- The body of a terminal box on the side of a round machine base, where mains, signals and air come in. A separate end plate and top rim are welded to it.
- Datum: base axis and floor. The base is a drum of 300 mm radius. The end plate's outer face is 495 mm out, the rim's underside 210 mm up.
- Inside, across the box: a terminal rail 109 mm long at 401 mm out, screws 97 mm apart, 58 mm tall; another 113 mm long at 332 mm, screws 101 mm apart.
- On the box's floor, inside: a welded M6 earth stud for the mains earth, 470 mm out and 25 mm right of the middle as one faces the drum.
- Left wall: M25 cable gland at 462 mm out, 160 mm up.
- Right wall: a 0.6 kg air unit on two M4 screws, 110 mm apart about 420 mm out, 175 mm up. An 8 mm hose enters at 345 mm out, 160 mm up, and a 4 mm lead at 322 mm, 166 mm up.
- The lid takes four M4 screws, 201 mm up, at 320 and 475 mm out.
- Slurry splash; condensation inside. 40 a year.

The longer rail sets the width. A channel 140 mm wide, folded from 4.76 mm S235 with 5 mm inside radii, has 120 mm of flat floor for the 113 mm rail. Its underside lies 115 mm above the floor, so the tallest terminals end at 178 mm and leave 32 mm for wires below the rim.

The thickness comes from the threads. M4 gets nearly seven turns in the plain wall, so lid, rails and air unit need no nuts that could fall into live terminals.

Laser-cutting, two folds and ten M4 threads make the whole body. The threads are drawn at 4 mm; their holes are cut at 3.3 mm and tapped. The floor's inner edge follows the drum's 300 mm radius. The walls end straight, 1 to 2 mm short of the drum, and the weld fills that gap. The gland has a 25.2 mm clearance hole. Hose and lead each have a 12 mm hole for a grommet. The earth stud is a bought part, welded to the plain floor; it needs no hole and isn't drawn here. A 5 mm hole in the floor lets condensation out.

CAD program (CadQuery, mm):

```python
"""Junction box."""

import math
import cadquery as cq

PLATE_5 = 4.76
PLATE_R = 5  # inside radius of bends in PLATE_5
DRUM_R = 300
JUNCTION_X, JUNCTION_W, JUNCTION_LOW, JUNCTION_TOP = -495, 140, 115, 210
JUNCTION_DRAIN = 5
JUNCTION_DRAIN_Y = -48
JUNCTION_EARTH_X = -470
JUNCTION_GROMMET = 12
AIR_HOSE_X = -345
SWITCH_LEAD_X = -322
SWITCH_LEAD_Z = 166
JUNCTION_PORT_Z = 160
AIR_UNIT_X, AIR_UNIT_Z = -420, 160
MAINS_X, GLAND_HOLE = -462, 25.2  # cable gland M25 x 1.5
MAINS_ROW_X, MAINS_BLOCKS = -401, [(17.5, 78, 58)] * 3 + [(10.2, 48, 47)] * 2  # width, length and height of three fuse holders and two earth terminals
SIGNAL_ROW_X, SIGNAL_BLOCKS = -332, [(3.5, 33, 28)] * 22  # width, length and height of 22 signal terminals
END_STOP, ROW_TAB = 5, 7  # both rows lie across the box, their screws so far beyond the end stops


def pair(pitch, middle=0):
    return (middle - pitch / 2, middle + pitch / 2)


def row_width(blocks):
    """Of a row of terminals, with its end stops."""
    return sum(width for width, _, _ in blocks) + 2 * END_STOP


JUNCTION_LID_SPOTS = [(x, JUNCTION_TOP - 9) for x in (JUNCTION_X + 20, -DRUM_R - 20)]
AIR_UNIT_SPOTS = [(x, AIR_UNIT_Z + 15) for x in pair(110, AIR_UNIT_X)]
GROMMET_SPOTS = [(AIR_HOSE_X, AIR_UNIT_Z), (SWITCH_LEAD_X, SWITCH_LEAD_Z)]
JUNCTION_FLOOR = JUNCTION_LOW + PLATE_5
JUNCTION_ROWS = {"Junction terminals": (MAINS_ROW_X, MAINS_BLOCKS), "Signal terminals": (SIGNAL_ROW_X, SIGNAL_BLOCKS)}
JUNCTION_TERMINAL_SPOTS = [(x, y) for x, blocks in JUNCTION_ROWS.values() for y in pair(row_width(blocks) + 2 * ROW_TAB)]

half = JUNCTION_W / 2
start = JUNCTION_X + PLATE_5
length = -math.sqrt(DRUM_R**2 - (half - PLATE_5 - PLATE_R) ** 2) - start

inside = (
    cq.Workplane("XY", origin=(start, 0, JUNCTION_FLOOR))
    .box(length, JUNCTION_W - 2 * PLATE_5, JUNCTION_TOP - JUNCTION_FLOOR, centered=(False, True, False))
    .edges("|X and <Z")
    .fillet(PLATE_R)
)
drum = cq.Workplane("XY").circle(DRUM_R).extrude(JUNCTION_TOP)
box = (
    cq.Workplane("XY", origin=(start, 0, JUNCTION_LOW))
    .box(length, JUNCTION_W, JUNCTION_TOP - JUNCTION_LOW, centered=(False, True, False))
    .edges("|X and <Z")
    .fillet(PLATE_R + PLATE_5)
    .cut(inside)
    .cut(drum)
)

floor = cq.Workplane("XY", origin=(0, 0, JUNCTION_FLOOR))
right = cq.Workplane("XZ", origin=(0, -half, 0))
left = cq.Workplane("XZ", origin=(0, half, 0))

box = (
    box.cut(cq.Workplane("XZ").pushPoints(JUNCTION_LID_SPOTS).circle(4 / 2).extrude(half, both=True))
    .cut(right.pushPoints(AIR_UNIT_SPOTS).circle(4 / 2).extrude(-PLATE_5))
    .cut(floor.pushPoints(JUNCTION_TERMINAL_SPOTS).circle(4 / 2).extrude(-PLATE_5))
    .cut(left.pushPoints([(MAINS_X, JUNCTION_PORT_Z)]).circle(GLAND_HOLE / 2).extrude(PLATE_5))
    .cut(right.pushPoints(GROMMET_SPOTS).circle(JUNCTION_GROMMET / 2).extrude(-PLATE_5))
    .cut(floor.pushPoints([(JUNCTION_EARTH_X, JUNCTION_DRAIN_Y)]).circle(JUNCTION_DRAIN / 2).extrude(-PLATE_5))
)

result = box
```
